This is the lower of two parallel links that keep a balancer arm's elbow level. Its pivots are 1,350 mm apart, each a 55 mm steel boss welded crosswise through it and 124 mm long, between fork plates 130 mm apart; a 70 mm deep link runs 142 mm above, pivot to pivot, while both swing from 21° below level to 38° above. It carries 13 kN of compression, a share of 1.2 kN m of twist, and 2.2 kN m of bending when the arm rests without air on a buffer 137 mm from the head's pivot. A 12 mm and a 6 mm hose must pass inside, entering from below at the head and leaving upward at the elbow. Yearly need: 120.

Twist, bending and hidden hoses all point to a closed tube. A 70 × 70 × 4 mm box in S355 has about 21,000 mm³ against bending, so resting on the buffer costs 2.2 kN m / 21,000 mm³ = 105 MPa. Compression adds at most 13 kN / 1,030 mm² = 13 MPa.

At 38° the links' centre lines close to 142 × cos 38° = 112 mm, which still leaves 42 mm between two 70 mm tubes.

The tube is sawn to 1,430 mm, 40 mm past each pivot, so the bosses are welded into full walls. A jig sets the two 55 mm cross holes.

The hose holes are 40 mm wide and 72 mm from the pivots, one in the underside and one in the top. That keeps 24 mm of wall beside the boss and leaves the buffer's contact whole. Two 25 mm side holes, 150 mm from the pivots, help to pull the hoses through.

The part in build123d (millimetres):

```python
"""Lower link."""

from build123d import *

link_length = 1350
link_side = 70
link_wall = 4
link_end = 40
link_hose_x, link_hose_d = 72, 40
plug_x, plug_d = 150, 25
boss_d = 55
DOWN = (Align.CENTER, Align.CENTER, Align.MAX)
X, Y, Z = Vector(1, 0, 0), Vector(0, 1, 0), Vector(0, 0, 1)
to_front = Rot(90, 0, 0)


def aim(at, way, across=None):
    return Plane(origin=at, z_dir=way, x_dir=across).location


def bore(d, depth):
    """Sinks a plain hole at the current locations."""
    Cylinder(d / 2, depth, align=DOWN, mode=Mode.SUBTRACT)


def box_section(width, height, wall):
    with BuildSketch(Plane.YZ) as section:
        RectangleRounded(width, height, 1.5 * wall)
        RectangleRounded(width - 2 * wall, height - 2 * wall, 0.5 * wall, mode=Mode.SUBTRACT)
    return section.sketch


def link():
    """The tube of a link, from its pivot at the head along -x."""
    with BuildPart() as tube:
        extrude(box_section(link_side, link_side, link_wall).moved(Pos(link_end, 0, 0)), link_length + 2 * link_end, dir=-X)
        with Locations(to_front, Pos(-link_length, 0, 0) * to_front):
            Hole(boss_d / 2)
    return tube.part


link_hose_holes = [aim((-link_hose_x, 0, -link_side / 2), -Z), aim((link_hose_x - link_length, 0, link_side / 2), Z)]

with BuildPart() as tube:
    add(link())
    with Locations(*link_hose_holes):
        bore(link_hose_d, 2 * link_wall)
    with Locations(*[aim((x, -link_side / 2, 0), -Y) for x in (-plug_x, plug_x - link_length)]):
        bore(plug_d, 2 * link_wall)

result = tube.part
```
